We need a cover for the round opening at the shoulder end of a robot's hollow upper arm. It closes the arm to IP54 and holds the swivel gland through which the cables enter.

The opening is 220 mm across, centred on the shoulder joint's axis. The pad round it is machined flat, 256 across, with six M6 threads on a 238 mm circle. A 1 mm rubber gasket goes between. The gland must sit on the joint's axis, so that the cable loop only twists when the arm swings. It has an M50 × 1.5 thread 12 mm long, a hexagon of 60 mm, a 1 mm gasket of its own and a lock nut 6 mm thick. Load is the weight and tug of a 42 mm conduit. Fitters take the cover off by hand. 400 a year.

The gland's thread limits the thickness. Of its 12 mm, the nut takes 6 and the gasket 1, so at most 5 mm is left for the wall. The cover is 3 mm DC01 sheet, which lets the nut engage fully and is stiff enough for a conduit's tug over a 220 mm opening.

The outline is a 256 mm disc, laser cut, which gives the gasket an 18 mm land. Six holes on the 238 circle run down the middle of it. They are 7 mm, a little wide for M6, since the cover needs no exact place.

The gland's hole is 50.5 mm, in the centre, and so on the joint's axis. The 60 mm hexagon and nut cover its edge by nearly 5 mm all round.

Because hands hold the disc by its edge, it is tumbled after cutting. Powder coat then keeps off the coolant.

CAD program (build123d, mm):

```python
"""Shoulder cover."""

import math
from typing import NamedTuple
from build123d import *

def far(y, x=0, z=0):
    return Plane((x, y, z), (1, 0, 0), (0, 1, 0))


def polar(r, angle):
    return r * math.cos(math.radians(angle)), r * math.sin(math.radians(angle))


def ring(pcd, count, start=None):
    """Points on a bolt circle; they straddle the x axis unless a start is given."""
    return [polar(pcd / 2, (180 / count if start is None else start) + 360 * k / count) for k in range(count)]


CLEAR = {3: 3.4, 4: 4.5, 5: 5.5, 6: 6.6, 8: 9, 10: 11, 12: 13.5, 16: 17.5}


def machine(features):
    """Cuts the features from the part that is being built."""
    add([solid for feature in features for solid in feature.solids()], mode=Mode.SUBTRACT)


class Hatch(NamedTuple):
    """An opening in the arm's far side, and its cover.."""
    z: float
    y: float
    hole: float
    cover: float
    screws: int

    @property
    def plane(self):
        return far(self.y, 0, self.z)

    @property
    def points(self):
        return ring((self.hole + self.cover) / 2, self.screws)


SHOULDER_HATCH = Hatch(0, 248, 220, 256, 6)
MID_HATCH = Hatch(520, 312, 100, 136, 4)
SHEET = 3
GLAND_D = 50
ARM_CLAMP_SCREWS = [(20, 0), (-20, 0)]


def pierce(points, d):
    """Round holes in the sketch that is being drawn."""
    add([Face(Wire.make_circle(d / 2)).moved(Pos(*point)) for point in points], mode=Mode.SUBTRACT)


def hatch_flat(hatch):
    with BuildSketch() as flat:
        Circle(hatch.cover / 2)
        pierce(hatch.points, CLEAR[6] + 0.4)
        if hatch is MID_HATCH:
            pierce(ARM_CLAMP_SCREWS, CLEAR[6])
        else:
            pierce([(0, 0)], GLAND_D + 0.5)
    return flat.sketch


sketch = hatch_flat(SHOULDER_HATCH)
thickness = SHEET
features = ()

with BuildPart() as piece:
    extrude(sketch, amount=thickness)
    if features:
        machine(features)

result = piece.part
```
